- Job: last intermediate gear of a steering servo, just before the output.
- Axle: fixed steel pin, 1 mm. Heights count from the top of another gear on the same pin, 2.8 mm across there; a fixed face closes the space at 5.83 mm.
- Input: 11-tooth pinion, module 0.25, 25°, shift +0.2, axis 4.625 mm away, teeth from -0.21 to 2.05 mm. The wheel under those teeth ends at -0.21 mm.
- Output: 26-tooth wheel, module 0.25, 25°, shift -0.2, on that same far axis, teeth from 2.09 to 5.79 mm.
- Ratio 2.36:1 in each mesh.
- Side walls 3.6 mm from the pin.
- Stall puts 59 mN m on the output wheel; steady load is 20. About 200 rpm, greased.
- Quantity: 200,000 a year.

At stall the pinion pushes the output wheel with 59 / 3.25 = 18 N, so its teeth settle the design. Eleven teeth of module 0.25 run the full 3.7 mm of that wheel. Their roots are shallow and fully rounded, and 0.63 mm of rim remains over the 1.02 mm bore. I estimate 42 MPa in the root at stall against acetal's yield of 65, still to be tested.

The input wheel has 26 teeth and is 6.9 mm across, which clears the side walls. It is 1.8 mm thick and keeps 0.25 mm from the wheels above and below. Overall the gear is 5.75 mm high, with 0.04 mm of play at each end.

Wheel and pinion are moulded as one piece of acetal, so no joint has to pass the torque. The gates lie in three dimples at 1.95 mm radius, outside the ring on which the gear below bears.

The part in build123d (millimetres):

```python
"""Gear 4, the last one before the output.

It stands on z = 0, which is 0.04 above the brief's datum, with the pin along z and the output toward -x.
The heights from UNDER_DECK to GEAR_4_TOP count from the base of the servo's case; only their differences shape the gear."""

from math import acos, cos, hypot, pi, radians, sin, tan
from typing import NamedTuple
from build123d import *

LEAD_IN = 0.15  # chamfer at the free end of the pinion
CHAMFER = 0.1  # at the mouth of the bore


class Form(NamedTuple):
    angle: float  # pressure angle
    addendum: float  # of the pinion, in modules; the wheel's is 1
    dedenda: tuple  # of pinion and wheel, in modules
    backlash: float


class Mesh(NamedTuple):
    module: float
    pinion: int
    wheel: int
    shifts: tuple  # of pinion and wheel, in modules
    face: float  # width of the wheel
    form: Form

    @property
    def centres(self):
        return self.module * ((self.pinion + self.wheel) / 2 + sum(self.shifts))

    @property
    def ratio(self):
        return self.wheel / self.pinion

    @property
    def pinion_tip_r(self):
        return self.module * (self.pinion / 2 + self.form.addendum + self.shifts[0])

    @property
    def gate_r(self):
        return 0.3 * self.module * self.wheel


FAST = Form(20, 0.9, (1.4, 1.25), 0.03)  # the short addendum keeps a land on the shifted teeth; the pinions' deep roots clear the wheels' tips in a dry case
LOADED = Form(25, 1, (1.15, 1.15), 0.02)  # thick, shallow roots, which leave the pinions a rim of 0.6
MESH_2 = Mesh(0.15, 10, 45, (0.5, -0.5), 0.9, FAST)  # gear 1 to gear 2
MESH_3 = Mesh(0.2, 13, 33, (0.275, -0.15), 1.2, LOADED)  # gear 2 to gear 3
MESH_4 = Mesh(0.25, 11, 26, (0.2, -0.2), 1.8, LOADED)  # gear 3 to gear 4
MESH_5 = Mesh(0.25, 11, 26, (0.2, -0.2), 3.7, LOADED)  # gear 4 to the output
WHEEL_GAP = 0.25  # between wheels that pass over each other; their float takes 0.16 of it at most
BORE_PLAY = 0.02  # of the gears on their shafts
GATE_DIMPLE_D, GATE_DIMPLE_H, GATES = 0.9, 0.3, 3  # the gates' pips stay below a wheel's face
UNDER_DECK = 10.9
DECK_T = 1
DECK_Z = UNDER_DECK + DECK_T
GEAR_2_Z = DECK_Z + WHEEL_GAP
GEAR_3_Z = GEAR_2_Z + MESH_2.face + WHEEL_GAP
GEAR_4_Z = GEAR_3_Z + MESH_3.face + WHEEL_GAP
OUTPUT_Z = GEAR_4_Z + MESH_4.face + WHEEL_GAP
GEAR_4_TOP = OUTPUT_Z + MESH_5.face
PIN_2_D = 1
ON_BASE = (Align.CENTER, Align.CENTER, Align.MIN)


def level(z):
    return Plane.XY.offset(z)


def polar(radius, angle):
    return radius * cos(angle), radius * sin(angle)


def involute_teeth(mesh, count, shift, addendum, dedendum, first):
    """Spur teeth with full round roots, which run into the flanks without a corner; the middle of one tooth lies at the angle first."""
    module, form = mesh.module, mesh.form
    pressure = radians(form.angle)
    pitch_r = module * count / 2
    base_r = pitch_r * cos(pressure)
    tip_r = pitch_r + module * (addendum + shift)
    root_r = pitch_r - module * (dedendum - shift)
    half_at_base = (pi / 2 + 2 * shift * tan(pressure) - form.backlash / module / 2) / count + tan(pressure) - pressure
    round_r = module / 2
    for _ in range(10):  # the round that touches the root circle and both flanks
        slope = acos(min(1, base_r / (root_r + round_r)))
        round_r = base_r * (pi / count - half_at_base + tan(slope) - slope)
    start_r = hypot(base_r, max(0, base_r * tan(slope) - round_r))
    radii = [start_r + (tip_r - start_r) * (k / 4) ** 1.5 for k in range(5)]
    flank = [(r, half_at_base - tan(acos(base_r / r)) + acos(base_r / r)) for r in radii]
    step = 2 * pi / count
    with BuildSketch() as teeth:
        with BuildLine():
            for k in range(count):
                middle = radians(first) + k * step
                rising = [polar(r, middle - half) for r, half in flank]
                falling = [polar(r, middle + half) for r, half in reversed(flank)]
                Spline(*rising)
                ThreePointArc(rising[-1], polar(tip_r, middle), falling[0])
                Spline(*falling)
                ThreePointArc(falling[-1], polar(root_r, middle + step / 2), polar(start_r, middle + step - flank[0][1]))
        make_face()
    return teeth.sketch


def pinion_teeth(mesh, toward):
    """A tooth points at the wheel that it drives."""
    return involute_teeth(mesh, mesh.pinion, mesh.shifts[0], mesh.form.addendum, mesh.form.dedenda[0], toward)


def wheel_teeth(mesh, toward):
    """A gap points at the pinion that drives it."""
    return involute_teeth(mesh, mesh.wheel, mesh.shifts[1], 1, mesh.form.dedenda[1], toward + 180 / mesh.wheel)


def bore(diameter, mouth, floor, lead_in=LEAD_IN):
    """A round hole on the z axis from its chamfered mouth to its floor."""
    way = 1 if floor > mouth else -1
    with BuildPart() as hole:
        with BuildSketch(Plane.XZ):
            with BuildLine():
                Polyline((0, mouth), (diameter / 2 + lead_in, mouth), (diameter / 2, mouth + way * lead_in), (diameter / 2, floor), (0, floor), close=True)
            make_face()
        revolve(axis=Axis.Z)
    return hole.part


def pinion(mesh, toward, foot, top):
    """Pinion teeth from foot to top, chamfered at the end that slides into mesh."""
    end_r = mesh.pinion_tip_r - LEAD_IN
    with BuildPart() as teeth:
        extrude(level(foot) * pinion_teeth(mesh, toward), amount=top - foot)
        Cone(end_r + top, end_r, top, align=ON_BASE, mode=Mode.INTERSECT)
    return teeth.part


def gate_dimples(mesh):
    with BuildPart() as dimples:
        with PolarLocations(mesh.gate_r, GATES):
            Cylinder(GATE_DIMPLE_D / 2, GATE_DIMPLE_H, align=ON_BASE)
    return dimples.part


driven = MESH_4
driving = MESH_5
height = GEAR_4_TOP - GEAR_4_Z
shaft = PIN_2_D
wheel_toward = 180
pinion_toward = 180

with BuildPart() as gear:
    extrude(wheel_teeth(driven, wheel_toward), amount=driven.face)
    add(pinion(driving, pinion_toward, driven.face, height))
    add(bore(shaft + BORE_PLAY, 0, height, CHAMFER), mode=Mode.SUBTRACT)
    add(gate_dimples(driven), mode=Mode.SUBTRACT)

result = gear.part
```
